- Drives a toothed belt from a 150 W servo motor in a robot arm's elbow and forearm.
- Heights are counted from the motor's flange face.
- Motor shaft: 8 mm, with a shoulder at 2.5 mm, a 2 mm wide key, and a groove for a standard circlip that starts at 10 mm. The circlip needs 15.5 mm of room across.
- Motor plate: fills 0 to 3 mm, with a 30.2 mm hole round the shaft.
- Belt: HTD 3M, 6 mm wide, its middle at 8 mm. The driven pulley has 40 teeth, must turn at 0.8 of the motor's speed, and guides the belt on the side away from this motor.
- Torque 0.48 N m, peak 0.87 N m, both ways, up to 5,730 rpm.
- Dry, under a sealed cover.
- 20,000 a year.

A speed ratio of 0.8 to a 40-tooth wheel asks for 32 teeth, which makes the tips 29.8 mm across. The toothed face is 7 mm long, from 4.5 to 11.5 mm, round a belt that runs from 5 to 11 mm.

Since the driven pulley guides the far side, one rim is enough here: 34 mm across and 1 mm thick, on the motor's side. It starts at 3.5 mm and clears the plate by 0.5 mm. A 16 mm hub fills the last millimetre down to the shaft's shoulder.

The bore is 7.99 mm, a tight fit that takes up play when the torque reverses, and a keyway backs it. At peak the key carries 0.87 / 0.004 = 220 N. The circlip sits in a recess 15.5 mm wide and 1.5 mm deep, so it costs no length.

The body is turned from 6061-T6, the grooves are milled, the keyway is broached, and anodising hardens the teeth.

The model, in CadQuery:

```python
"""Small motor pulley."""

import math
import cadquery as cq

HUB_PRESS = 0.01  # a hub's bore (N6) is this much under size
PILOT_H, SHAFT = 2.5, 8  # the motor's
PITCH, WIDTH, PLD, GROOVE, DEPTH, FACE, RIM, PLANE = 3, 6, 0.38, 2, 1.3, 7, 1, 8  # HTD3
BELT_PLAY, GROOVE_FLARE = 0.5, 14  # between a belt and a rim, and the lean of a groove's flanks
TEETH = 32
KEY_WIDTH, KEY_DEPTH = 2, 1  # DIN 6885: width, depth in the hub
CLIP_ROOM, CLIP_RECESS = 15.5, 1.5  # DIN 471: the room to fit the lugs, and that room's depth in a pulley
EDGE = 0.3

start = PLANE - WIDTH / 2 - BELT_PLAY  # where the teeth begin
end = start + FACE
tip_diameter = round(TEETH * PITCH / math.pi - 2 * PLD, 2)

hub = (SHAFT + 8) / 2
rim = (round(tip_diameter) + 4) / 2
tip = tip_diameter / 2
bore = (SHAFT - HUB_PRESS) / 2
room = CLIP_ROOM / 2

# Its rim lies on the motor's side; every standing corner is chamfered.
wheel = (
    cq.Workplane("XZ")
    .polyline([
        (hub - EDGE, PILOT_H), (hub, PILOT_H + EDGE), (hub, start - RIM),
        (rim - EDGE, start - RIM), (rim, start - RIM + EDGE), (rim, start - EDGE), (rim - EDGE, start),
        (tip, start), (tip, end - EDGE), (tip - EDGE, end),
        (room + EDGE, end), (room, end - EDGE), (room, end - CLIP_RECESS),
        (bore + EDGE, end - CLIP_RECESS), (bore, end - CLIP_RECESS - EDGE),
        (bore, PILOT_H + EDGE), (bore + EDGE, PILOT_H),
    ])
    .close()
    .revolve(360, (0, 0, 0), (0, 1, 0))
)

# A groove has a round bottom and a flared mouth, measured from the tips of the teeth.
r = GROOVE / 2
mouth, bottom = r + 0.3, r - DEPTH
lean = math.radians(GROOVE_FLARE)
flare = (mouth - bottom) * math.tan(lean)
du, dv = r * math.sin(lean), r * math.cos(lean)
groove = (
    cq.Workplane("XY", origin=(0, 0, start))
    .moveTo(mouth - du, -flare - dv)
    .lineTo(bottom - du, -dv)
    .threePointArc((bottom - r, 0), (bottom - du, dv))
    .lineTo(mouth - du, flare + dv)
    .close()
    .extrude(FACE)
    .val()
)
grooves = (
    cq.Workplane("XY")
    .polarArray(tip, 0, 360, TEETH)
    .eachpoint(lambda loc: groove.moved(loc))
)

keyway = cq.Workplane("XY").box(SHAFT / 2 + KEY_DEPTH, KEY_WIDTH, 120, centered=(False, True, True))

result = wheel.cut(grooves).cut(keyway)
```
